Two plastic half shells of a drone's body meet edge to edge on a horizontal plane. Their ASA walls are only 1.5 mm thick, which is too little to hold the joint by itself. Please design a backing piece for the inside of the seam, to line up the edges and keep the joint closed and splash-tight. Nothing may show outside.

At the seam the inner wall is a circle of 246.5 mm radius about the body's axis. Above and below, it curves inwards very slightly: 0.1 mm at 2.5 mm from the seam. Between two arm openings, an arc of 60° is free. Inwards there is room to a radius of 235 mm. The shells warm and cool between 0 and 40 °C and get wet. There are four such stretches in each aircraft, so 400 pieces a year.

The joint needs glue area on both walls and a piece that moves with them in heat. I make it of ASA too: it grows at the same rate, and one adhesive suits all three parts.

The strip is an arc cut flat on a router from 5 mm sheet, so it needs no mould and no bending. It must not be cut by laser: ASA melts and burns at the cut, and its fumes contain hydrogen cyanide. Laid on the seam, its 5 mm height gives 2.5 mm of overlap on each shell. It is 5 mm wide, which makes it stiff enough to bring the two thin edges into line.

The outer radius is 246.25 mm. That leaves 0.25 mm for glue at the seam and about 0.14 mm at the upper and lower edges, where the wall curves in. The arc spans 54°, so each end stays 3° clear of the arm openings.

The model, in CadQuery:

```python
"""Seam strip. The z axis is the body's axis; z = 0 is the strip's lower face, and the seam lies at z = 2.5."""

import math
import cadquery as cq

LENS_R = 248
SHELL_WALL = 1.5
STRIP_H, STRIP_W, STRIP_ARC, STRIP_PLAY = 5, 5, 54, 0.25


def turned(x, y, degrees):
    c, s = math.cos(math.radians(degrees)), math.sin(math.radians(degrees))
    return (x * c - y * s, x * s + y * c)


outer = LENS_R - SHELL_WALL - STRIP_PLAY
inner = outer - STRIP_W
strip = (
    cq.Workplane("XY")
    .moveTo(*turned(inner, 0, -STRIP_ARC / 2))
    .lineTo(*turned(outer, 0, -STRIP_ARC / 2))
    .threePointArc((outer, 0), turned(outer, 0, STRIP_ARC / 2))
    .lineTo(*turned(inner, 0, STRIP_ARC / 2))
    .threePointArc((inner, 0), turned(inner, 0, -STRIP_ARC / 2))
    .close()
    .extrude(STRIP_H)
)

result = strip
```
